- Lower half of a split housing that clamps a linear ball bush to the underside of a printer's moving bed.
- Datum: the rod's axis, at the middle of the bush.
- Bush: 15 mm in diameter, 24 mm long, on an 8 mm rod that runs through.
- The upper half is 30 x 30 mm, and its flat face lies level with the axis. It has M3 threaded inserts 11.3 mm to each side of the axis.
- The screws must clamp the bush before the two halves touch.
- Along the rod the bush must hold against 38 N. The bed's weight rests on the upper half.
- A bed plate at 80 °C lies 25 mm above the axis. A fixed floor lies 20 mm below it.
- 60 a year, three to a machine.

The clip starts 0.6 mm below the rod's axis. With a seat of the bush's own 15 mm diameter, that gap lets the two screws pull the bush tight before the faces meet.

The seat is 24.2 mm long in a 30 mm block. This leaves a 2.9 mm lip at each end, which stops the bush from walking along the rod. The lips are bored 10 mm, 1 mm clear of the rod all round.

The block reaches 10 mm below the axis, half-way to the floor, and leaves 2.5 mm under the bush. The M3 heads sit in slots 4 mm deep that open to the sides, with 5.4 mm of material above them to take the clamping force.

ASA is chosen because the clip stays under load close to a hot bed, where a softer plastic would let go of the bush. It is printed solid, with the seat upward.

The model, in build123d:

```python
"""Bush clip."""

from build123d import *

M3 = 3.4
M3_HEAD = 6.2
ROD_D, BUSH_D, BUSH_L = 8, 15, 24               # LM8UU
PINCH = 0.6                                     # the gap across which screws draw a split seat tight
CRADLE_S, CLIP_SCREWS, CLIP_SEAT = 30, 11.3, 6
ADD = Mode.ADD
CUT = Mode.SUBTRACT
X, Y, Z = Vector(1, 0, 0), Vector(0, 1, 0), Vector(0, 0, 1)
AXES = {"x": (Plane.YZ, X), "y": (Plane.XZ, Y), "z": (Plane.XY, Z)}
ORIGIN = [(0, 0)]


def about(middle, size):
    return middle - size / 2, middle + size / 2


def mirrored(half):
    """A whole outline from its half at positive u."""
    return [*half, *((-u, v) for u, v in reversed(half))]


def sweep_along(axis, sketch, span, mode):
    """Extrudes a sketch over a span of the axis; the sketch's u and v are the other two axes in their order."""
    plane, way = AXES[axis]
    extrude(Pos(way * min(span)) * (plane * sketch), amount=max(span) - min(span), dir=way, mode=mode)


def prism(axis, outline, span, mode=ADD):
    with BuildSketch() as sketch:
        Polygon(*outline, align=None)
    sweep_along(axis, sketch.sketch, span, mode)


def rounds(axis, points, d, span, mode=ADD):
    with BuildSketch() as sketch:
        with Locations(*points):
            Circle(d / 2)
    sweep_along(axis, sketch.sketch, span, mode)


def holes(axis, points, d, span):
    rounds(axis, points, d, span, CUT)


def slots(axis, points, length, width, span, turn=0):
    with BuildSketch() as sketch:
        with Locations(*points):
            SlotOverall(length, width, rotation=turn)
    sweep_along(axis, sketch.sketch, span, CUT)


def bush_seat(axis, point, middle):
    """Half of a split seat. The halves stand a gap apart, so that their screws clamp the ball bush, between two lips."""
    holes(axis, [point], BUSH_D, about(middle, BUSH_L + 0.2))


screws = mirrored([(CLIP_SCREWS, 0)])
with BuildPart() as clip:
    prism("y", mirrored([(CRADLE_S / 2, -PINCH), (CRADLE_S / 2, -CLIP_SEAT - 1), (CRADLE_S / 2 - 3, -10)]), about(0, CRADLE_S))
    holes("y", ORIGIN, ROD_D + 2, about(0, CRADLE_S))
    bush_seat("y", (0, 0), 0)
    holes("z", screws, M3, (-10, 0))
    slots("z", mirrored([(CLIP_SCREWS + 3, 0)]), M3_HEAD + 6, M3_HEAD, (-10, -CLIP_SEAT))

result = clip.part
```
